A suction pad hangs on this rod, which slides up to 39 mm out of a crawler's belly and also leads the pad's vacuum. Four per crawler, 160 a year.

Heights are from the centre of the pad's swivel, with the rod retracted:
- The pad holds the rod in a spherical socket of 10 mm radius, swivels by 12°, and seals on the sphere with an O-ring.
- A plastic sleeve with a 12 mm bore and a wiper guides the rod from 13.5 to 55.5.
- A spring seat screws on at the top by M10 × 1; it stops on a shoulder at 97.5 and ends at 105.5.
- An M5 elbow with a 4 mm stud enters the top.

The rod goes in from below, and can be gripped only there while it is screwed into the seat. It carries up to 275 N lengthwise and 26 N sideways at the swivel. Keep it light, because the spring throws it back if the pad lets go. Water and dust come in with the air.

One turned piece of 7075 serves as ball joint, slide and vacuum pipe. Hard anodising gives it a wear surface for the plastic sleeve and the O-rings.

The ball has a 10 mm radius and is cut flat 4 mm below its centre, where the vacuum enters. The shank is 11.92 mm, to run in the 12 mm bore. An 8 mm hole runs up it to z = 88 and leaves walls of 2 mm. At full travel the sideways load bends it by 26 N × 52.5 mm / 132 mm³ = 10 MPa.

Above z = 88 the hole narrows to 4.2 mm, the core of the M5 port. So there is metal under the outer thread and its 8.6 mm relief groove: 275 N over 44 mm² is 6 MPa.

The mouth of the hole is broached to a hexagon 6 mm deep. An 8 mm key from below screws the rod home without touching the ball's sealing surface.

The model, in build123d:

```python
"""Pad rod. Hollow from its ball, z = 0, to the M5 port in its top. A key in its mouth screws it into its head."""

from math import radians, tan
from build123d import *

PITCH = {2: 0.4, 2.5: 0.45, 3: 0.5, 4: 0.7, 5: 0.8, 6: 1, 8: 1.25}  # ISO coarse threads
BELLY_Z = 32.5
FLOOR_T = 2
FLOOR_Z = BELLY_Z + FLOOR_T
PAD_LIFT = 4
BALL_R = 10
BALL_H = 7
BALL_FLAT = 4
BALL_Z = PAD_LIFT + BALL_H
ROD_D, ROD_BORE, ROD_THREAD, ROD_RELIEF, ROD_SOCKET = 12, (8, 92), (10, 8), (8.6, 1.5), 6  # M10 x 1
ROD_HEAD = (27, 6)
SPRING_L = 76
SPRING_TOP = FLOOR_Z + SPRING_L
ROD_TOP = SPRING_TOP + ROD_HEAD[1]
UP, DOWN = (Align.CENTER, Align.CENTER, Align.MIN), (Align.CENTER, Align.CENTER, Align.MAX)


def facing(origin, normal, x_dir=None):
    """A place whose z points along normal."""
    return Location(Plane(origin, x_dir=x_dir, z_dir=normal))


def drill(d, depth, *places):
    """Plain holes, sunk from each place against its z."""
    with Locations(*places):
        Cylinder(d / 2, depth, align=DOWN, mode=Mode.SUBTRACT)


def section(*points):
    """The half section of a round piece, in (radius, z); a third number breaks that corner."""
    with BuildSketch(Plane.XZ) as sketch:
        with BuildLine():
            Polyline([point[:2] for point in points], close=True)
        make_face()
        for r, z, *broken in points:
            if broken:
                chamfer(sketch.vertices().sort_by_distance((r, z))[0], broken[0])
    return sketch.sketch


def hexagon(across_flats, plane=Plane.XY):
    with BuildSketch(plane) as sketch:
        RegularPolygon(across_flats / 2, 6, major_radius=False)
    return sketch.sketch


ROD_L = ROD_TOP - BALL_Z

(bore, deep), (size, length), (neck, relief) = ROD_BORE, ROD_THREAD, ROD_RELIEF
r, shoulder = ROD_D / 2 - 0.04, ROD_L - length
mouth = facing((0, 0, -BALL_FLAT), (0, 0, -1))
with BuildPart() as part:
    Sphere(BALL_R)
    split(bisect_by=Plane.XY.offset(-BALL_FLAT))
    revolve(section((0, 0), (r, 0), (r, shoulder, 0.3), (neck / 2, shoulder), (neck / 2, shoulder + relief), (size / 2, shoulder + relief), (size / 2, ROD_L, 0.7), (0, ROD_L)))
    drill(bore, deep, mouth)
    with Locations((0, 0, deep - BALL_FLAT)):
        Cone(bore / 2, 0, bore / 2 / tan(radians(70)), align=UP, mode=Mode.SUBTRACT)
    extrude(hexagon(bore + 0.05, Plane.XY.offset(-BALL_FLAT)), ROD_SOCKET, mode=Mode.SUBTRACT)
    drill(5, 5.5, (0, 0, ROD_L))
    drill(5 - PITCH[5], ROD_L, (0, 0, ROD_L))

result = part.part
```
